- Carries a safety laser scanner in a recess at the end of a driverless cart and sets its aim.
- The recess floor is level, 130 mm above the ground and 140 deep. It has four M6 threads, 126 apart across the cart and 70 along it.
- The scanner's base is 98 × 98, with four M5 threads 12 deep on a 70 × 70 pattern in its underside. It weighs about 1 kg.
- The scan plane lies 113 above that base. It must fall to about 120 above the ground at 1,300 ahead, to meet a person lying there.
- The aim must survive vibration and removal of the scanner.
- 40 a year.

With the seat 15 mm up, the scan plane starts at 130 + 15 + 113 = 258 mm. Falling to 120 over 1,300 ahead takes 6 degrees, so the foot is a wedge at that angle. A fixed wedge keeps the aim when a scanner is changed, with nothing to adjust.

It is cut from 20 mm S235 as a 152 × 98 blank. Milling then gives two flat ears 6 mm thick, and the tilted seat between them. The ears stand clear of the 98 mm scanner base, so the four M6 bolts can be reached from above with the scanner fitted.

The scanner's own M5 screws come from below, square to the seat. Their 15 mm counterbores leave 6 mm of steel below the seat, into which the heads are countersunk. The heads stay inside the foot, so it sits flat.

CAD program (build123d, mm):

```python
"""Scanner foot. A wedge between two flat ears."""

from build123d import *

SCANNER_W = 98
FOOT_W, FOOT_T, FOOT_H, FOOT_PITCH, SCANNER_PITCH, SCANNER_SINK_D = 152, 6, 20, (126, 70), 70, 15
SCANNER_TILT, SCANNER_SEAT_Z = 6, 15
SCANNER_SEAT = Pos(Z=SCANNER_SEAT_Z) * Rot(X=-SCANNER_TILT)
CLEAR = {3: 3.4, 4: 4.5, 5: 5.5, 6: 6.6, 8: 9, 10: 11, 12: 13.5, 16: 17.5, 20: 22}
ON_FLOOR = (Align.CENTER, Align.CENTER, Align.MIN)
HANGING = (Align.CENTER, Align.CENTER, Align.MAX)


def grid_of(dx, dy, nx=2, ny=2):
    return [((i - (nx - 1) / 2) * dx, (j - (ny - 1) / 2) * dy) for i in range(nx) for j in range(ny)]


def at_height(points, z):
    return [(x, y, z) for x, y in points]


SCANNER_HOLES = grid_of(SCANNER_PITCH, SCANNER_PITCH)


def holes(points, diameter, depth=None):
    """Through holes in the piece that is being built; with a depth, only that far each way."""
    with Locations(*points):
        Hole(diameter / 2, depth)


def make_scanner_foot_blank():
    with BuildPart() as blank:
        with BuildSketch():
            RectangleRounded(FOOT_W, SCANNER_W, 6)
        extrude(amount=FOOT_H)
    return blank.part


screws = [SCANNER_SEAT * Pos(x, y, -FOOT_T) for x, y in SCANNER_HOLES]
with BuildPart() as foot:
    add(make_scanner_foot_blank())
    with Locations(*at_height(grid_of(SCANNER_W + FOOT_W, 0, 2, 1), FOOT_T), SCANNER_SEAT):
        Box(FOOT_W, FOOT_W, FOOT_H, align=ON_FLOOR, mode=Mode.SUBTRACT)
    holes(grid_of(*FOOT_PITCH), CLEAR[6])
    with Locations(*screws):
        Cylinder(SCANNER_SINK_D / 2, FOOT_H, align=HANGING, mode=Mode.SUBTRACT)
    with Locations(*[screw * Rot(X=180) for screw in screws]):
        CounterSinkHole(CLEAR[5] / 2, 1.12 * 5, counter_sink_angle=90)

result = foot.part
```
